A safety switch in a lift truck must see a steel plate on the moving mast while the forks are low, and this part carries that switch from an upright steel wall. Measured from the wall's face, the moving plate passes at 107 mm, and the switch's sensing face must stand at 97 mm, since it is sure to see steel only up to 15 mm away. The switch weighs 0.22 kg and has a base 56 mm deep and 74 mm wide that lies 232 mm above the floor, with two M5 screws 56 mm apart crosswise on a line 57 mm from the wall; the gap must hold in spite of the truck's shaking, and the yearly number is 400.

The switch weighs next to nothing, so the gap in front of it decides the design. A shelf welded straight to the wall has no joint that could slip and let the switch drift out of its 15 mm range.

It is a flat plate of S235, laser-cut to 85 x 80 mm. It ends level with the front of the switch's base and stays 22 mm clear of the moving plate. The sensing face stands out beyond the edge, so the shelf's own steel isn't in front of it. The width gives the 74 mm base 3 mm on each side.

At 8 mm thick, the shelf holds ten turns of M5 thread. The switch can then be changed from above, without nuts underneath. The plate is powder-coated after welding.

The model, in build123d:

```python
"""Switch shelf. The origin is on its top, midway between the screw holes and 57 from the wall's face; X runs toward the moving plate.
WALL_X and HEIGHT_SWITCH are places on the truck, counted from an origin of its own."""

import math
from build123d import *

WALL_X = -129
WALL_T = 10
HEIGHT_SWITCH, HEIGHT_SWITCH_HOLES, SWITCH_SHELF_T = (-62, -30, 232), [(0, -28), (0, 28)], 8  # the switch's sensing face stands 10 from the moving plate
TOP = Plane.XY


def outline(points):
    """A closed outline through (u, v), or (u, v, corner radius)."""
    with BuildSketch() as sketch:
        Polygon(*[p[:2] for p in points], align=None)
        for u, v, radius in (p for p in points if len(p) > 2):
            fillet(sketch.vertices().sort_by_distance((u, v, 0))[0], radius)
    return sketch.sketch


def frame(u0, u1, v0, v1, radius=0):
    return outline([(u, v, radius) if radius else (u, v) for u, v in ((u0, v0), (u1, v0), (u1, v1), (u0, v1))])


def discs(d, points=((0, 0),)):
    with BuildSketch() as sketch:
        with Locations(*points):
            Circle(d / 2)
    return sketch.sketch


def pad(on, sketch, depth, mode=Mode.ADD, taper=0):
    extrude(on * sketch, abs(depth), dir=on.z_dir * math.copysign(1, depth), taper=taper, mode=mode)


def pocket(on, sketch, depth=None):
    """Cuts to a depth along the plane's normal, or through all."""
    pad(on if depth else on.offset(-2500), sketch, depth or 5000, Mode.SUBTRACT)


def drill(on, d, points=((0, 0),), depth=None):
    pocket(on, discs(d, points), depth)


with BuildPart() as part:
    pad(TOP, frame(WALL_X + WALL_T - HEIGHT_SWITCH[0], 28, -40, 40), -SWITCH_SHELF_T)
    drill(TOP, 5, HEIGHT_SWITCH_HOLES)

result = part.part
```
